A plastic fan wheel, 315 mm across, is moulded round this part, which fixes it to the motor shaft. Heights in mm above the shaft's shoulder.

- Sit on the shoulder, where the shaft steps from 12 to 10 mm diameter. The shaft ends at 19.
- Take a 3 x 3 x 8 key with round ends, from 1.5 to 9.5, standing 1.2 out of the shaft.
- Be clamped by an M5 screw at 3 N·m, under a washer 15 across.
- Hold the wheel's crown, 4 thick, from 14 to 18. It is flat out to 40 mm diameter below and 42 above. It must neither turn nor slide.
- Pass on 70 W at 1300 rpm, so 0.51 N·m, in continuous duty.
- Run true, so that the wheel can be balanced.
- Make 3,000 a year.

Plastic would creep under a steady screw load, so the clamping runs through metal alone: washer, hub, shoulder. The screw pulls with 3 / (0.2 × 0.005) = 3,000 N. The keyway leaves 31.5 mm² of shoulder, so that is 95 MPa, which 6061-T6 bears.

The hub is 20 mm long, 1 mm more than the shaft end, so the washer presses on the hub and not on the shaft. Bore and seat are turned in one chucking, which keeps the wheel true.

Collars of 28 mm above and below a 23 mm neck hold the crown lengthways. Two flats, 18 mm apart, milled through neck and upper collar, stop it turning and leave 4 mm of wall round the bore.

The broached keyway faces a round side, not a flat, with 3.6 mm of metal behind it in the 20 mm body. The key presses with 514 / 5 = 103 N on 1.2 × 5 mm, or 17 MPa.

The part in build123d (millimetres):

```python
"""Hub. The shaft's shoulder is at z = 2, so heights here are 2 mm more than in the brief."""

from build123d import *

DECK = 95
WHEEL_WALL = 3
DISC = 8 - DECK
DOME = [(21, 20), (64, -20), (90, DISC)]  # radius and height: crown, flank, foot
DOME_INSIDE = [(20, 16), (61, -21), (87.3, DISC - WHEEL_WALL)]
CROWN, CROWN_UNDER = DOME[0][1], DOME_INSIDE[0][1]
HUB_D, HUB_NECK, HUB_BODY, HUB_FLATS, HUB_BORE = 28, 23, 20, 18, 10
HUB_LOW, HUB_FLANGE, HUB_TOP = 2, 13, 22
KEYWAY = 6.4
KEYWAY_W = 3.04
LOW = (Align.CENTER, Align.CENTER, Align.MIN)

with BuildPart() as hub:
    for d, low, high in ((HUB_BODY, HUB_LOW, HUB_FLANGE), (HUB_D, HUB_FLANGE, CROWN_UNDER), (HUB_NECK, CROWN_UNDER, CROWN), (HUB_D, CROWN, HUB_TOP)):
        with Locations((0, 0, low)):
            Cylinder(d / 2, high - low, align=LOW)
    chamfer(hub.edges().sort_by(Axis.Z)[0], 0.5)
    with Locations((0, 0, CROWN_UNDER)), GridLocations(0, HUB_FLATS + HUB_D, 1, 2):
        Box(HUB_D, HUB_D, HUB_TOP, align=LOW, mode=Mode.SUBTRACT)  # two flats drive the moulding
    Hole(HUB_BORE / 2)
    with Locations((KEYWAY / 2, 0)):
        Box(KEYWAY, KEYWAY_W, HUB_TOP, align=LOW, mode=Mode.SUBTRACT)

result = hub.part
```
